Body of an air-operated grip for tensile testers. It hangs from a cylinder and guides two jaws. Heights run from the jaw end, x along the jaws from the axis.

- Cylinder: 57.2 bore, joint at 90.5, four M4 threads on a 67 circle at 45°, a 3 mm dowel 34 behind the axis.
- Piston rod: 12 shank down to 67.7, in a bush 15 across and 12 long; 18 head down to 85.3; 24 hub down to 87.5.
- Four 10 mm springs, 19 off axis at 45°, seated at 91.
- Levers 8.4 thick, on 5 mm pins at x ±42, height 37.5; 4 mm links join their tops to the rod.
- Jaws: 20 diameter, height 15.5. A 3 mm face pin crosses each at x ±10.8 when open; the right one goes in from behind, the left one from below.
- Valve cartridge: 8.5 diameter, 29 in front, entering at 71 from below, its plate held by two M2.5 screws 13 apart. M5 hose fitting in front, height 81; outlet to the cylinder wall, 34.5 off axis, 10° right of front.
- Specimen tail: free up to 53.
- Loads: 2.9 kN outward at each lever pin; 1 kN specimen pull; air at up to 6.2 bar, which lifts the cylinder with 1.6 kN.
- 400 a year; light and cheap.

The shape has a throat, shoulders and bosses, and 400 a year must be cheap, so it is sand cast in A356, heat treated to T6 and milled where parts fit. The mould parts at mid-thickness, which lets throat and flanks draw front and back with 1.1° and 2° of draft.

The lever pins pull outward, so the crown above the throat is stretched and bent. I keep the rod's bore blind. A round boss in the throat's roof raises the metal under it from 3.8 to 6 mm, and the web swells from 18 to 29 mm round the bore. The roof sits at 60 mm at the boss, clear of the tail. The boss's root bears the highest stress, 110 MPa. A356 yields at about 85 MPa as cast and at 165 MPa after T6, so the heat treatment can't be left out.

Slots 8.8 mm wide let levers and links through and leave two 4.6 mm cheeks. Each pin bears on 2 × 4.6 × 5 = 46 mm², 63 MPa.

A 4 mm spigot, 0.1 mm under the cylinder's bore, centres the joint. A diagonal drilling and a riser carry air from the valve bore to the joint face.

The model, in CadQuery:

```python
"""Frame."""

from math import cos, hypot, radians, sin, sqrt, tan
import cadquery as cq

WIDTH, SHOULDER_Z, SLOPE = 135, 75.2, 16
WEB, SWELL_D, BOSS_D, JAW_Z = 18, 29, 31, 15.5
THROAT_W, THROAT_H, THROAT_Z = 50.4, 30.8, 46.8
ROOF_BOSS_D, ROOF_BOSS_LOW, ROOF_BOSS_TAPER = 21.4, 60, 20  # cast on under the rod's blind bore; its root bears the frame's highest stress, 110 MPa at full pressure and load
FLANGE_D, FLANGE_LOW, FLANGE_TOP = 79.2, 82.8, 90.5
LAND_X, LAND_Z = 40.4, 83.9
VALVE_BOSS_W, VALVE_BOSS_LOW, VALVE_BOSS_TOP = 19.8, 71, 82
VALVE_BOSS_FRONT, VALVE_BOSS_BACK = -39.3, -16.5
DRAFT, SMALL_DRAFT, STOCK = 2, 1.1, 2  # draft in degrees and machining stock
BLEND_R, CORNER_R, ROOT_R, EDGE_R = 4, 2.5, 1.2, 0.8
SWELL_BLEND_R, ROOF_BLEND_R = 10, 2.4
BOSS_GAP, NOTCH_D = 16.4, 7
ENTRY_W = 6  # notch through which a face pin is screwed in
PIVOT_X, PIVOT_Z, PIVOT_D = 42, 37.5, 5
SCREW_PCD, SCREW_SEAT_Z, SCREW_SEAT_D, SCREW_CLEAR_D = 67, 87.3, 7.5, 4.5
JAW_BORE, JAW_MOUTH_D, JAW_MOUTH_X = 20, 21, 47
SLOT_W, SLOT_START, SLOT_END, SLOT_DEPTH = 8.8, 3, 62, 23  # lever slot, measured down the flank from the shoulder
TUNNEL_END, TUNNEL_DEPTH = 21, 37  # way of the link
SHELF_Z, WELL_IN, WELL_OUT, WELL_FLOOR = 78.5, 13.5, 35, 71  # where the links pass through the flange
SPIGOT_H, DOWEL_D, DOWEL_Y, DOWEL_DEPTH = 4, 3, 34, 4
HUB_ROOM_D, HUB_ROOM_Z, HEAD_ROOM_D = 25, 85, 19  # room for the piston's hub and the rod's head
BUSH_D, BUSH_LOW, BUSH_H, SHANK_ROOM_D, ROD_FLOOR = 15, 70, 12, 12.5, 66
BORE = 57.2
VALVE_Y, BARB_Z, BARB_SEAT_Y, BARB_SEAT_D = -29, 81, -38.9, 8
DIAGONAL, DIAGONAL_Z, CORNER_FACE, CORNER_TOP = 45, 73.3, 11.4, 76.3
RISER_ANGLE = 10
OUTLET_D = 1.5
RISER_R = 34.5
RISER_D = 2
JOINT_SEAL_D, JOINT_SEAL_DEPTH = 6, 0.75
SPRING_R = 19
SPRING_POCKET_D = 10.5
SPRING_SEAT_Z = 91
FACE_PIN_X = 10.8
PLATE_PITCH = 13
VALVE_BORE, VALVE_BORE_TOP = 8.5, 85
SLIP = 0.1
UNDER = 0.02
LEAD = 0.5
BREAK = 0.3
PLATE_THREAD = (2.5, 0.45, 5, 6.5)
PORT_THREAD = (5, 0.8, 4.7, 7.5)
CORNER_THREAD = (2.5, 0.45, 3.2, 5)
POINT = 1 / tan(radians(59))  # height of a drill's point for each millimetre of radius
DIAGONAL_WAY = cq.Vector(sin(radians(DIAGONAL)), -cos(radians(DIAGONAL)), 0)
RISER_WAY = cq.Vector(sin(radians(RISER_ANGLE)), -cos(radians(RISER_ANGLE)), 0)
RISER = RISER_WAY * RISER_R
CORNER = cq.Vector(0, VALVE_Y, DIAGONAL_Z) + DIAGONAL_WAY * CORNER_FACE
SPRING_SEATS = [(SPRING_R * cos(radians(a)), SPRING_R * sin(radians(a))) for a in range(45, 360, 90)]
FLANGE_SCREWS = [(SCREW_PCD / 2 * cos(radians(a)), SCREW_PCD / 2 * sin(radians(a))) for a in range(45, 360, 90)]


def turned(at, into, points):
    """A turned piece, from its corners as (radius, height)."""
    piece = cq.Workplane("XZ").polyline(points).close().revolve(360, (0, 0, 0), (0, 1, 0))
    return piece.val().moved(cq.Location(cq.Plane(at, normal=into)))


def drilled(at, into, d, depth):
    """A blind hole with the drill's point, from its mouth."""
    return turned(at, into, [(0, 0), (d / 2, 0), (d / 2, depth), (0, depth + d / 2 * POINT)])


def tapped(at, into, d, pitch, thread, depth):
    """A tapped hole: the thread at its major diameter, and the tap drill's hole beyond it."""
    core = (d - pitch) / 2
    return turned(at, into, [(0, 0), (d / 2, 0), (d / 2, thread), (core, thread), (core, depth), (0, depth + core * POINT)])


def lead_in(at, into, d):
    """The countersink at the mouth of a pin's hole."""
    return turned(at, into, [(0, 0), (d / 2 + BREAK, 0), (0, d / 2 + BREAK)])


def drafted(outline, amount, draft):
    """The prism on an outline, narrowing away from it by the draft in degrees."""
    near = outline.val()
    far = near.offset2D(-abs(amount) * tan(radians(draft)), "intersection")[0]
    far = far.moved(cq.Location(outline.plane.zDir * amount))
    return cq.Workplane(obj=cq.Solid.makeLoft([near, far]))


def flank(side):
    """The plane of the right (1) or left (-1) flank: x runs down it from the shoulder, z points inward."""
    s, c = sin(radians(SLOPE)), cos(radians(SLOPE))
    return cq.Plane((side * WIDTH / 2, 0, SHOULDER_Z), xDir=(-side * s, 0, -c), normal=(-side * c, 0, s))


def on_throat_rim(edge):
    """Whether an edge lies where the throat meets the front or the back."""
    p = edge.positionAt(0.5)
    return abs(p.y) > WEB / 2 - 0.1 and abs(hypot(max(abs(p.x) - (THROAT_W - THROAT_H) / 2, 0), p.z - THROAT_Z) - THROAT_H / 2) < 0.4


def on_roof_boss_root(edge):
    """Whether an edge lies where the round boss meets the roof of the throat."""
    points = [edge.positionAt(t) for t in (0.2, 0.8)]
    return all(0 < hypot(p.x, p.y) - ROOF_BOSS_D / 2 < 2 and abs(p.z - THROAT_Z - THROAT_H / 2) < 0.3 and abs(p.y) > 0.01 for p in points)


def on_outer_rim(edge):
    """Whether an edge lies where a shoulder or flank meets the front or the back."""
    p = edge.positionAt(0.5)
    return abs(p.y) > WEB / 2 - 0.1 and abs(p.x) > LAND_X + 3


def frame_casting():
    """The frame as it leaves the sand, with stock on the flange, under the valve boss and between the jaw bosses."""
    slope, lean = tan(radians(SLOPE)), tan(radians(SMALL_DRAFT))
    cast_top, rim = FLANGE_TOP + SPIGOT_H + STOCK, FLANGE_D / 2 + 1
    # Web and jaw bosses
    neck = JAW_Z + sqrt((BOSS_D / 2) ** 2 - (WEB / 2) ** 2)
    casting = (
        cq.Workplane("YZ", origin=(-WIDTH, 0, 0))
        .moveTo(WEB / 2, FLANGE_TOP)
        .lineTo(WEB / 2, neck)
        .threePointArc((0, JAW_Z - BOSS_D / 2), (-WEB / 2, neck))
        .lineTo(-WEB / 2, FLANGE_TOP)
        .close()
        .extrude(2 * WIDTH)
        .edges("|X")
        .filter(lambda e: JAW_Z + 1 < e.Center().z < BOSS_D)
        .fillet(BLEND_R)
    )
    # Swelling round the rod's bore
    neck = sqrt((SWELL_D / 2) ** 2 - (WEB / 2) ** 2)
    swell = (
        cq.Workplane("XY", origin=(0, 0, THROAT_Z))
        .moveTo(THROAT_W / 2, WEB / 2)
        .lineTo(neck, WEB / 2)
        .threePointArc((0, SWELL_D / 2), (-neck, WEB / 2))
        .lineTo(-THROAT_W / 2, WEB / 2)
        .lineTo(-THROAT_W / 2, -WEB / 2)
        .lineTo(-neck, -WEB / 2)
        .threePointArc((0, -SWELL_D / 2), (neck, -WEB / 2))
        .lineTo(THROAT_W / 2, -WEB / 2)
        .close()
        .extrude(FLANGE_TOP - THROAT_Z)
        .edges("|Z")
        .filter(lambda e: abs(e.Center().x) < SWELL_D / 2 - 1)
        .fillet(SWELL_BLEND_R)
    )
    casting = casting.union(swell)
    # Shoulders and flanks, with the land where they meet the flange
    foot = LAND_X + 1.3
    right = [(WIDTH / 2 - (SHOULDER_Z + 5) * slope, -5), (WIDTH / 2, SHOULDER_Z), (foot, SHOULDER_Z + (WIDTH / 2 - foot) * slope), (LAND_X, LAND_Z)]
    outline = cq.Workplane("XZ").polyline(right + [(-x, z) for x, z in reversed(right)]).close()
    depth = BOSS_D / 2 + 1
    casting = casting.intersect(drafted(outline, depth, DRAFT).union(drafted(outline, -depth, DRAFT)))
    casting = casting.edges().filter(on_outer_rim).fillet(EDGE_R)
    # Throat
    throat = cq.Workplane("XZ", origin=(0, 0, THROAT_Z)).slot2D(THROAT_W, THROAT_H)
    for side in (1, -1):
        casting = casting.cut(drafted(throat, side * BOSS_D / 2, -SMALL_DRAFT))
    casting = casting.edges().filter(on_throat_rim).fillet(EDGE_R)
    # Round boss in the throat's roof, blended on the front half and mirrored to the back
    top, edge = ROOF_BOSS_LOW + 4, ROOF_BOSS_LOW + ROOF_BOSS_D * lean
    root = ROOF_BOSS_D / 2 + (top - ROOF_BOSS_LOW) * tan(radians(ROOF_BOSS_TAPER))
    cone = (
        cq.Workplane("YZ")
        .polyline([(0, ROOF_BOSS_LOW), (ROOF_BOSS_D / 2, ROOF_BOSS_LOW), (root, top), (0, top)])
        .close()
        .revolve(360, (0, 0, 0), (0, 1, 0))
    )
    roof_boss = (
        cq.Workplane("YZ", origin=(-ROOF_BOSS_D, 0, 0))
        .polyline([(0, ROOF_BOSS_LOW), (ROOF_BOSS_D, edge), (ROOF_BOSS_D, top), (-ROOF_BOSS_D, top), (-ROOF_BOSS_D, edge)])
        .close()
        .extrude(2 * ROOF_BOSS_D)
        .intersect(cone)
    )
    front = casting.union(roof_boss).intersect(cq.Workplane("XZ").rect(2 * WIDTH, 2 * WIDTH).extrude(BOSS_D))
    front = front.edges().filter(on_roof_boss_root).fillet(ROOF_BLEND_R)
    casting = front.union(front.mirror("XZ"))
    half = BOSS_GAP / 2 - STOCK
    casting = casting.cut(
        cq.Workplane("XY", origin=(0, 0, -1))
        .polyline([(half, 0), (half + 1, BOSS_D), (-half - 1, BOSS_D), (-half, 0), (-half - 1, -BOSS_D), (half + 1, -BOSS_D)])
        .close()
        .extrude(THROAT_Z)
    )
    # Flange and valve boss
    low, high = FLANGE_LOW + rim * lean, cast_top - rim * lean
    right = [(WEB / 2, FLANGE_LOW - 4), (WEB / 2, FLANGE_LOW + WEB / 2 * lean), (rim, low), (rim, high)]
    disc = (
        cq.Workplane("YZ", origin=(-rim, 0, 0))
        .polyline(right + [(0, cast_top)] + [(-y, z) for y, z in reversed(right)])
        .close()
        .extrude(2 * rim)
        .edges("|X")
        .filter(lambda e: abs(abs(e.Center().y) - WEB / 2) < 0.1 and e.Center().z > FLANGE_LOW)
        .fillet(ROOT_R)
    )
    half, wide, shelf = VALVE_BOSS_W / 2, VALVE_BOSS_W / 2 + 2 * CORNER_R, FLANGE_LOW + 0.05
    boss = (
        cq.Workplane("XZ")
        .moveTo(-half, VALVE_BOSS_LOW - STOCK)
        .lineTo(half, VALVE_BOSS_LOW - STOCK)
        .lineTo(half, shelf - CORNER_R)
        .tangentArcPoint((half + CORNER_R, shelf), relative=False)
        .lineTo(wide, shelf)
        .lineTo(wide, shelf + 6)
        .lineTo(-wide, shelf + 6)
        .lineTo(-wide, shelf)
        .lineTo(-half - CORNER_R, shelf)
        .tangentArcPoint((-half, shelf - CORNER_R), relative=False)
        .close()
    )
    sides = (True, False, False)
    envelope = (
        cq.Workplane("XY", origin=(0, 0, THROAT_Z))
        .circle(FLANGE_D / 2)
        .extrude(cast_top)
        .cut(cq.Workplane("XY").box(2 * VALVE_BOSS_W, 2, THROAT_Z, centered=sides).translate((0, VALVE_BOSS_FRONT - 2, VALVE_BOSS_TOP - THROAT_Z)))
        .union(cq.Workplane("XY").box(VALVE_BOSS_W + 1, 5, THROAT_H, centered=sides).translate((0, VALVE_BOSS_FRONT, VALVE_BOSS_TOP - THROAT_H)))
    )
    return casting.union(disc.union(drafted(boss, rim, SMALL_DRAFT)).intersect(envelope))


frame = frame_casting()
# Flange face, with the spigot that centres the cylinder
frame = frame.cut(cq.Workplane("XY", origin=(0, 0, FLANGE_TOP)).circle(FLANGE_D).extrude(FLANGE_TOP))
r = (BORE - SLIP) / 2
frame = frame.union(turned((0, 0, FLANGE_TOP), (0, 0, 1), [(0, 0), (r, 0), (r, SPIGOT_H - LEAD), (r - LEAD, SPIGOT_H), (0, SPIGOT_H)]))
# Blind bore for the rod, its bush and the piston's hub; seats of the return springs
top = FLANGE_TOP + SPIGOT_H
for d, floor in ((SHANK_ROOM_D, ROD_FLOOR), (BUSH_D, BUSH_LOW), (HEAD_ROOM_D, BUSH_LOW + BUSH_H), (HUB_ROOM_D, HUB_ROOM_Z)):
    frame = frame.cut(cq.Workplane("XY", origin=(0, 0, floor)).circle(d / 2).extrude(top - floor))
frame = frame.cut(lead_in((0, 0, BUSH_LOW + BUSH_H), (0, 0, -1), BUSH_D))
frame = frame.cut(cq.Workplane("XY", origin=(0, 0, SPRING_SEAT_Z)).pushPoints(SPRING_SEATS).circle(SPRING_POCKET_D / 2).extrude(SPIGOT_H))
# Ways of links and levers
frame = frame.cut(cq.Workplane("XY", origin=(0, 0, SHELF_Z)).slot2D(2 * WELL_OUT, SLOT_W).extrude(FLANGE_TOP))
frame = frame.cut(
    cq.Workplane("XY", origin=(0, 0, WELL_FLOOR))
    .pushPoints([(side * (WELL_IN + WELL_OUT) / 2, 0) for side in (1, -1)])
    .slot2D(WELL_OUT - WELL_IN, SLOT_W)
    .extrude(FLANGE_TOP)
)
for side in (1, -1):
    for end, depth in ((SLOT_END, SLOT_DEPTH), (TUNNEL_END, TUNNEL_DEPTH)):
        frame = frame.cut(
            cq.Workplane(flank(side))
            .workplane(offset=-1)
            .center((SLOT_START + end) / 2, 0)
            .slot2D(end - SLOT_START, SLOT_W)
            .extrude(depth + 1)
        )
    mouth = cq.Workplane(flank(side)).center((SLOT_START + SLOT_END) / 2, 0).slot2D(SLOT_END - SLOT_START + 2 * LEAD, SLOT_W + 2 * LEAD)
    frame = frame.cut(drafted(mouth, 2 * LEAD, 45))
# Jaw bores, the gap between the bosses, and the notch that shows the tip of the right face pin
frame = frame.cut(cq.Workplane("YZ", origin=(-WIDTH / 2, 0, JAW_Z)).circle(JAW_BORE / 2).extrude(WIDTH))
frame = frame.cut(cq.Workplane("XY", origin=(0, 0, JAW_Z)).box(BOSS_GAP, 2 * BOSS_D, BOSS_D + 4))
for side in (1, -1):
    frame = frame.cut(drilled((side * WIDTH / 2, 0, JAW_Z), (-side, 0, 0), JAW_MOUTH_D, WIDTH / 2 - JAW_MOUTH_X))
frame = frame.cut(cq.Workplane("XZ", origin=(BOSS_GAP / 2, 0, JAW_Z)).circle(NOTCH_D / 2).extrude(BOSS_D))
# The right face pin is screwed in from behind and the left one from below
for plane in (cq.Plane((0, 0, JAW_Z), xDir=(1, 0, 0), normal=(0, 1, 0)), cq.Plane((0, 0, JAW_Z), xDir=(-1, 0, 0), normal=(0, 0, -1))):
    frame = frame.cut(cq.Workplane(plane).center(FACE_PIN_X / 2, 0).slot2D(FACE_PIN_X + ENTRY_W, ENTRY_W).extrude(BOSS_D))
# Lever pivots, whose pins are pressed in from the back
for side in (1, -1):
    frame = frame.cut(lead_in((side * PIVOT_X, WEB / 2, PIVOT_Z), (0, -1, 0), PIVOT_D))
frame = frame.cut(
    cq.Workplane("XZ", origin=(0, BOSS_D / 2, PIVOT_Z))
    .pushPoints([(side * PIVOT_X, 0) for side in (1, -1)])
    .circle((PIVOT_D - UNDER) / 2)
    .extrude(BOSS_D)
)
# Flange screws and dowel
frame = frame.cut(cq.Workplane("XY", origin=(0, 0, SCREW_SEAT_Z - 5)).pushPoints(FLANGE_SCREWS).circle(SCREW_CLEAR_D / 2).extrude(10))
frame = frame.cut(cq.Workplane("XY", origin=(0, 0, SCREW_SEAT_Z - 10)).pushPoints(FLANGE_SCREWS).circle(SCREW_SEAT_D / 2).extrude(10))
frame = frame.cut(drilled((0, DOWEL_Y, FLANGE_TOP), (0, 0, -1), DOWEL_D - UNDER, DOWEL_DEPTH + 1))
frame = frame.cut(lead_in((0, DOWEL_Y, FLANGE_TOP), (0, 0, -1), DOWEL_D))
# Valve boss: underside, corner and seat of the barb
frame = frame.cut(
    cq.Workplane("XY")
    .box(2 * VALVE_BOSS_W, BOSS_D, 2 * STOCK)
    .translate((0, VALVE_BOSS_BACK - BOSS_D / 2, VALVE_BOSS_LOW - STOCK))
)
frame = frame.cut(
    cq.Workplane("XY")
    .box(12, 6, 10)
    .translate((0, -3, -5))
    .rotate((0, 0, 0), (0, 0, 1), DIAGONAL)
    .translate((CORNER.x, CORNER.y, CORNER_TOP))
)
frame = frame.cut(cq.Workplane("XZ", origin=(0, BARB_SEAT_Y, BARB_Z)).circle(BARB_SEAT_D / 2).extrude(3))
# Bore of the valve cartridge
mouth, up = (0, VALVE_Y, VALVE_BOSS_LOW), (0, 0, 1)
frame = frame.cut(drilled(mouth, up, VALVE_BORE, VALVE_BORE_TOP - VALVE_BOSS_LOW))
frame = frame.cut(lead_in(mouth, up, VALVE_BORE))
for side in (1, -1):
    frame = frame.cut(tapped((side * PLATE_PITCH / 2, VALVE_Y, VALVE_BOSS_LOW), up, *PLATE_THREAD))
# Inlet port M5, diagonal drilling and riser
port = (0, BARB_SEAT_Y, BARB_Z)
frame = frame.cut(tapped(port, (0, 1, 0), *PORT_THREAD))
frame = frame.cut(tapped(CORNER, -DIAGONAL_WAY, *CORNER_THREAD))
frame = frame.cut(drilled(CORNER, -DIAGONAL_WAY, OUTLET_D, CORNER_FACE - VALVE_BORE / 4))
frame = frame.cut(drilled((RISER.x, RISER.y, FLANGE_TOP), (0, 0, -1), RISER_D, FLANGE_TOP - DIAGONAL_Z))
frame = frame.cut(
    cq.Workplane("XY", origin=(RISER.x, RISER.y, FLANGE_TOP - JOINT_SEAL_DEPTH))
    .circle(JOINT_SEAL_D / 2)
    .extrude(2 * JOINT_SEAL_DEPTH)
)

result = frame
```
